Rock tools are changed by pulling two pins out of a bracket. The pin lies in two 50 mm bosses, each 25 mm long, with their outer faces 250 mm apart. Between them it turns in two hardened bushes, 60 mm long, that start 0.5 to 1 mm inside the bosses. Load across the pin reaches about 265 kN, with shocks. Grease must arrive from the outside at mid-length, in the room between the bushes, through an M16 × 1.5 nipple. A 10 mm plate with a 30.4 mm hole will be welded on at one end and bolted to the boss, to stop the pin turning. Eighty pins go out in a year.

Shear is mild: half of 265 kN on 1,789 mm² is 74 MPa. Bending governs. From boss middle to bush middle is 43 mm, so 133 kN makes 5.7 kN m and about 470 MPa. That rules out mild steel, and I choose 42CrMo4, quenched and tempered. At this diameter it yields at about 650 MPa, 1.4 times the bending stress, and stays tough under shocks. For wear, the shank is then induction-hardened to about 55 HRC, 2 mm deep, from 10 mm below the plate.

The shank is turned and finally ground to 49.88 mm, which slides in by hand. Its far end tapers over 4 mm to find the second boss. At the head a 30 mm spigot, 13 mm high, centres the locking plate. The plate is welded on after tempering and before the skin is hardened. This steel cracks beside a weld that cools fast, so the head is preheated to about 300 °C, welded with low-hydrogen filler and cooled slowly.

The nipple's thread leads into a 14.5 mm bore that runs just past mid-length, where a 6 mm cross hole lets the grease out between the bushes. The bore stops there and leaves the far half solid. The cross hole lies where bending is full: if its mouth faces the load, the stress there is about 2.5 times 470, or some 1,200 MPa. A crack would start there, so the edge is rounded and polished before the skin is hardened, and is looked at whenever the pin is out for a change of tool.

The part in build123d (millimetres):

```python
"""Pin 50x250."""

import math
from functools import cache
from build123d import *

END_PLAY = 0.5  # along a pin
RUN = 0.12
PITCH = {3: 0.5, 5: 0.8, 6: 1, 8: 1.25, 10: 1.5, 12: 1.75, 16: 2, 20: 2.5}  # ISO 261 coarse threads
FINE = 1.5  # pitch of port and plug threads
SPIGOT = (30, 13)


def polar(r, angle, about=(0, 0)):
    return about[0] + r * math.cos(math.radians(angle)), about[1] + r * math.sin(math.radians(angle))


def heading(a, b):
    return math.degrees(math.atan2(b[1] - a[1], b[0] - a[0]))


def half(*points):
    """Half the section of a turned piece, from (radius, z); a third number chamfers that corner, a negative one rounds it."""
    corners = []
    for before, point, after in zip(points[-1:] + points, points, points[1:] + points[:1]):
        corners += [polar(point[2], heading(point, other), point) for other in (before, after)] if point[2:] > (0,) else [point[:2]]
    with BuildSketch(Plane.XZ) as sketch:
        Polygon(*corners, align=None)
        for r, z, size in (p for p in points if () < p[2:] < (0,)):
            fillet(sketch.vertices().sort_by_distance((r, z))[0], -size)
    return sketch.sketch


def blind_thread(d, depth, pitch=None):
    """Half the section of a tapped hole that goes down from z = 0, with its core drilled three pitches on."""
    pitch = pitch or PITCH[d]
    core, floor = round(d - pitch + 0.01, 1) / 2, -depth - 3 * pitch
    return half((0, 0), (0, floor - 0.6 * core), (core, floor), (core, -depth), (d / 2, -depth), (d / 2, 0))


@cache
def tapping(d, depth, pitch=None):
    with BuildPart() as hole:
        revolve(blind_thread(d, depth, pitch), Axis.Z)
    return hole.part


def on(origin, z=(0, 0, 1), x=None):
    """A place whose z, and x, point those ways."""
    return Plane(origin, x_dir=x or ((1, 0, 0) if abs(z[0]) < 1e-9 else (0, 1, 0) if abs(z[1]) < 1e-9 else (0, 0, 1)), z_dir=z).location


DOWN = (Align.CENTER, Align.CENTER, Align.MAX)
CUT = Mode.SUBTRACT


def greaseway(depth):
    """It goes down from z = 0, where it is tapped for a nipple."""
    with BuildPart() as way:
        revolve(half((0, 0), (0, -depth), (8 - FINE / 2, -depth), (8 - FINE / 2, -16), (8, -16), (8, 0)), Axis.Z)
    return way.part


d = 50
span = 250
sensed = False
greased = True

r, end, top = (d - RUN) / 2, -span - END_PLAY, SPIGOT[1]
with BuildPart() as part:
    revolve(half((0, end), (r - 1.5, end), (r, end + 4), (r, 0, 0.5), (SPIGOT[0] / 2, 0), (SPIGOT[0] / 2, top, 1), (0, top)), Axis.Z)
    with Locations((0, 0, top)):
        if greased:
            add(greaseway(top + span / 2 + 5), mode=CUT)
        else:
            add(tapping(16, 24), mode=CUT)
    if greased:
        with Locations(on((0, r, -span / 2), (0, 1, 0))):
            Cylinder(3, r, align=DOWN, mode=CUT)
    if sensed:
        with Locations(on((0, 0, end), (0, 0, -1))):
            add(tapping(16, 24), mode=CUT)

result = part.part
```
